- Sits between two starter batteries and the steel strap that holds them down on a generator set.
- Batteries: end to end, together 706 mm long and 175 mm wide, with plastic lids. Their top edges are chamfered 3 mm.
- Strap: 40 mm wide and 3 mm thick, running lengthwise over both lids. The middle of its width is 40 mm to one side of the batteries' centreline; the terminal posts are 58 mm to the other side. It turns down at both ends with an inside bend of about 4 mm.
- Once the strap is bolted down, 3.5 mm is left between it and the lids.
- Each battery weighs 23.5 kg and must not rattle while the engine runs.
- Room at up to 40 °C; traces of battery acid are possible.
- One per set, 60 a year.

A steel strap bolted down to a fixed height would either rattle on the lids or press on just the taller battery. The pad is there to take up that difference and to keep the steel from rubbing the plastic.

It is cut from 6 mm closed-cell EPDM sponge, which stands up to dilute battery acid and doesn't soak it up. Near the strap's ends the 3.5 mm gap squeezes it by 2.5 mm, or 42 %. Between them it only rests on the lids, as the strap is 3 mm thick over a span of 707 mm, and about 50 N spread along it bows its middle up by 2.5 mm.

Moulded battery boxes can differ by 1 mm or more in height. Solid sheet 4 mm thick would be squeezed by only 0.5 mm, and a battery 1 mm low would be left with a gap of 0.5 mm above it, so it could rattle. Near the strap's ends the sponge is still squeezed by 1.5 mm on such a battery.

One strip, 686 × 40 mm, serves both batteries. It is as wide as the strap, so no steel edge touches a lid. Its length stops 10 mm short of the batteries at each end, clear of the strap's bends and the chamfered lid edges, where it would be pinched. The corners are rounded to 3 mm. It is glued to the strap and comes away with it when a battery is changed.

CAD program (build123d, mm):

```python
"""Battery pad."""

from build123d import *

X, Y, Z = Vector(1, 0, 0), Vector(0, 1, 0), Vector(0, 0, 1)
ADD = Mode.ADD


def outline(points):
    """A closed polygon; a third number rounds that corner."""
    with BuildSketch() as sketch:
        with BuildLine():
            Polyline([p[:2] for p in points], close=True)
        make_face()
        for u, v, radius in (p for p in points if len(p) > 2 and p[2]):
            fillet(sketch.vertices().sort_by_distance((u, v, 0))[0], radius)
    return sketch.sketch


def rect(u0, u1, v0, v1, radius=0.0):
    return outline([(u0, v0, radius), (u1, v0, radius), (u1, v1, radius), (u0, v1, radius)])


def prism(axis, start, end, sketch, mode=ADD, draft=0):
    """Extrudes a sketch along an axis. The sketch is in y, z for "x"; in x, z for "y"; in x, y for "z"."""
    plane, way = {"x": (Plane.YZ.offset(start), X), "y": (Plane.XZ.offset(-start), Y), "z": (Plane.XY.offset(start), Z)}[axis]
    way = way * (1 if end > start else -1)
    if not draft:
        return extrude([plane * face for face in sketch.faces()], abs(end - start), dir=way, mode=mode)
    block = extrude(sketch.faces(), abs(end - start), taper=draft, mode=Mode.PRIVATE)
    return add(plane * (block if way.dot(plane.z_dir) > 0 else block.mirror(Plane.XY)), mode=mode)


BATTERY_L = 353
BATTERY_PAD = 6  # free thickness of the sponge; the strap leaves it 3.5

with BuildPart() as pad:
    prism("z", 0, BATTERY_PAD, rect(10 - BATTERY_L, BATTERY_L - 10, -60, -20, 3))

result = pad.part
```
